An energy chain feeds a trolley that travels along a girder. Its lower strand needs a track beside the girder. Positions run along the track from the start of the chain's fixed bracket, positive the way the chain runs.

- Chain: 38 mm wide, 35 mm high; its lower strand reaches at most +595. The bracket has M6 threads at +12 and +34, screwed from below.
- Supports under the track: an M6 thread at -20, and a 60 mm wide hanger with its middle at +215.
- A joint plate is bolted in with M6 at -420; the next length of track ends at -453.
- Across: the girder's side is 23 mm from the chain's centre line. On the other side the hanger's upright is 25 mm away, and the upright of the support at -20 is 22 mm away.
- Load: about 1 kg/m of chain and lines.
- Lint in the air; twelve a year.

The chain must lie straight and lift off freely, so the track is a plain channel, 42 mm wide and 36 mm high in 1.5 mm galvanised steel. Inside it is 39 mm wide, which leaves the chain 0.5 mm a side. Outside it clears the girder by 2 mm, the hanger by 4 mm and the upright of the support at -20 by 1 mm.

It is sawn to 1,056 mm, from -451 to +605. That leaves a 2 mm gap at the joint and carries the strand 10 mm past its farthest point.

Four 6.6 mm holes serve the joint plate, the support at -20 and the chain's bracket. There is none over the hanger at +215: the chain lies there, and a screw head would lift it. The track simply rests on that hanger. Stock channel needs only a saw and a drill, and its zinc is already on.

CAD program (CadQuery, mm):

```python
"""Girder tray. x runs along the track; the start of the chain's fixed bracket, the brief's zero, lies at x = -345."""

import cadquery as cq

CLEAR = {3: 3.4, 4: 4.5, 5: 5.5, 6: 6.6, 8: 9, 10: 11, 12: 13.5, 16: 18}
CHAIN_SCREWS = (12, 34)
GIRDER_CHAIN = dict(width=38, room=25, r=75, fixed=-345, bend=210)
GUTTER = (42, 36)
GUTTER_T = 1.5
GUTTER_Y = (-915, 260)
GUTTER_SEAM, GUTTER_BOLTS = -797, (-860, -765)
LOOP_BRACKET_Y = -365


def span(pair):
    return pair[1] - pair[0]


def channel_section(w, h, wall):
    """The back lies on y = 0, the legs point to +y."""
    return [(-w / 2, 0), (w / 2, 0), (w / 2, h), (w / 2 - wall, h), (w / 2 - wall, wall), (wall - w / 2, wall), (wall - w / 2, h), (-w / 2, h)]


ends = (GUTTER_SEAM + 1, GUTTER_Y[1])
screws = [GUTTER_BOLTS[1], LOOP_BRACKET_Y] + [GIRDER_CHAIN["fixed"] + y for y in CHAIN_SCREWS]

tray = (
    cq.Workplane("YZ")
    .workplane(offset=ends[0])
    .polyline(channel_section(*GUTTER, GUTTER_T))
    .close()
    .extrude(span(ends))
)
screw_holes = (
    cq.Workplane("XY")
    .pushPoints([(y, 0) for y in screws])
    .circle(CLEAR[6] / 2)
    .extrude(GUTTER_T)
)

result = tray.cut(screw_holes)
```
